- Closes the front of a clear pressure tube on an underwater robot, and comes off for service. Five needed yearly.
- Datum: the tube's axis and the cap's seating face, which lies on a foam gasket squeezed to 1 mm.
- Tube: 79 mm bore, smooth to 17 mm behind the tube's end face, with a tapered mouth.
- Flange on the tube: Ø118 mm, six M3 threads on a 53 mm radius, 60° apart.
- Four M10 bulkhead fittings pass through: hose, depth sensor, switch and vent. Each has a 14 mm hexagon outside and a 14 mm nut inside, and needs room for a spanner.
- Pressure: 0.05 MPa from outside; 0.07 MPa from inside before the vent opens.
- Pool and fresh water.

A removable cap that seals on a bore wants a round, smooth plug, so it is turned from 6061-T6, drilled in a jig and anodised against pool water.

The plug is 78.8 mm across and 15 mm long. Two grooves with 75 mm floors hold 2.5 mm O-rings in a 2 mm gap, a squeeze of 20%. Each groove is 3.3 mm wide, so the rubber has somewhere to go. The plug is hollow, which saves weight and leaves room for the nuts.

The plate is 3.5 mm thick. At 0.07 MPa over a 39.5 mm radius, held by screws on a 53 mm radius, it sees 1.93 × 0.07 × 39.5²/3.5² = 17 MPa. Even tripled at the holes that is far below yield.

The four 10.2 mm holes lie 20 mm from the axis, 28 mm from one to the next, which leaves about 12 mm between hexagon corners for a spanner.

Two O-rings grip hard. Two tapped M3 holes between the clearance holes let the cap's own M3 × 12 screws jack it out by 12 − 3.5 − 1 = 7.5 mm. That frees the outer ring; the inner one is still in the bore, and the cap is drawn off it by hand.

The part in build123d (millimetres):

```python
"""Middle front cap. Values and comments for racks, tether and side tubes belong to the robot's other caps, which cap() also makes."""

import math
from build123d import *

MID_SEAT = 79
SIDE_SEAT = 56
MID_CAP_D, SIDE_CAP_D = 118, 88
CAP_T, CAP_SCREWS, CAP_SCREW_INSET = 3.5, 6, 6
SPIGOT_L, SPIGOT_PLAY, SPIGOT_WALL = 15, 0.2, 3.2
GROOVE_DEPTH = 2
GROOVE_W = 3.3
GROOVES = (4, 9)
REAR_FLOOR = 8  # the rear caps carry the racks
PORT_THREAD_D, TETHER_THREAD_D, PORT_PLAY, PORT_CIRCLE = 10, 14, 0.2, 27  # M10 penetrators round the tether's M14
MID_REAR_PORTS = [(0, 0)] + [(PORT_CIRCLE * math.cos(math.radians(60 * k)), PORT_CIRCLE * math.sin(math.radians(60 * k))) for k in range(6)]
MID_FRONT_PORTS = [(0, 20), (-20, 0), (20, 0), (0, -20)]  # hose, depth sensor, switch, vent
SIDE_PORT, SOCKET_PORT = (0, -12), (0, -13)  # a side tube's vent, and the M14 socket for its cable
WIDE_PORTS = [MID_REAR_PORTS[0], SOCKET_PORT]
TETHER_ANCHORS = [(0, -16), (0, 16)]
M3_CLEAR = 3.4
RACK_RODS = [(x, z) for x in (-27, 27) for z in (-18, 18)]
RACK_THREAD = 4.5
GUIDE_X = 17
GUIDE_Z = 5
UP = (Align.CENTER, Align.CENTER, Align.MIN)
CUT = Mode.SUBTRACT


def facing(origin, z, x=None):
    return Plane(origin=origin, z_dir=z, x_dir=x).location


def half_section(points):
    """The face to revolve about Z, through points (radius, z)."""
    return Face(Wire.make_polygon([(r, 0, z) for r, z in points]))


def boss(d, start, end, mode=Mode.ADD):
    along = Vector(end) - Vector(start)
    with Locations(facing(start, along)):
        Cylinder(d / 2, along.length, align=UP, mode=mode)


def hole(d, start, end):
    boss(d, start, end, CUT)


def bolt_circle(cap_d):
    r = cap_d / 2 - CAP_SCREW_INSET
    return [(r * math.cos(2 * math.pi * k / CAP_SCREWS), r * math.sin(2 * math.pi * k / CAP_SCREWS)) for k in range(CAP_SCREWS)]


def jack_holes(cap_d):
    """Two of its own screws, driven into these against the flange, start a cap out of its tube"""
    return [(0, s * (cap_d / 2 - CAP_SCREW_INSET)) for s in (-1, 1)]


def port_d(x, y):
    return (TETHER_THREAD_D if (x, y) in WIDE_PORTS else PORT_THREAD_D) + PORT_PLAY


def cap(d, seat_d, floor, ports, rods=()):
    """z = 0 lies on the gasket; the spigot points to -z."""
    spigot, root, inside = (seat_d - SPIGOT_PLAY) / 2, seat_d / 2 - GROOVE_DEPTH, seat_d / 2 - SPIGOT_WALL
    outline = [(0, CAP_T), (d / 2 - 0.5, CAP_T), (d / 2, CAP_T - 0.5), (d / 2, 0), (spigot, 0)]
    for g in GROOVES:
        outline += [(spigot, -g), (root, -g), (root, -g - GROOVE_W), (spigot, -g - GROOVE_W)]
    outline += [(spigot, 1 - SPIGOT_L), (spigot - 0.5, -SPIGOT_L), (inside, -SPIGOT_L), (inside, CAP_T - floor), (0, CAP_T - floor)]
    with BuildPart() as part:
        revolve(half_section(outline), Axis.Z)
        with Locations(*bolt_circle(d)):
            Hole(M3_CLEAR / 2)
        with Locations(*jack_holes(d)):
            Hole(1.5)
        for x, y in ports:
            hole(port_d(x, y), (x, y, CAP_T), (x, y, CAP_T - floor))
        for x, y in rods:  # blind M3 holes for the rack and the tether's anchors
            hole(3, (x, y, CAP_T - floor), (x, y, CAP_T - floor + RACK_THREAD + 0.75))
            hole(2.5, (x, y, CAP_T - floor), (x, y, CAP_T - floor + RACK_THREAD + 1.5))
    return part.part


GUIDE_RODS = [(-GUIDE_X, GUIDE_Z), (GUIDE_X, GUIDE_Z)]
CAPS = {"middle rear": (MID_CAP_D, MID_SEAT, REAR_FLOOR, MID_REAR_PORTS, RACK_RODS + TETHER_ANCHORS), "middle front": (MID_CAP_D, MID_SEAT, CAP_T, MID_FRONT_PORTS, []),
        "side rear": (SIDE_CAP_D, SIDE_SEAT, REAR_FLOOR, [SOCKET_PORT], GUIDE_RODS), "side front": (SIDE_CAP_D, SIDE_SEAT, CAP_T, [SIDE_PORT], [])}

result = cap(*CAPS['middle front'])
```
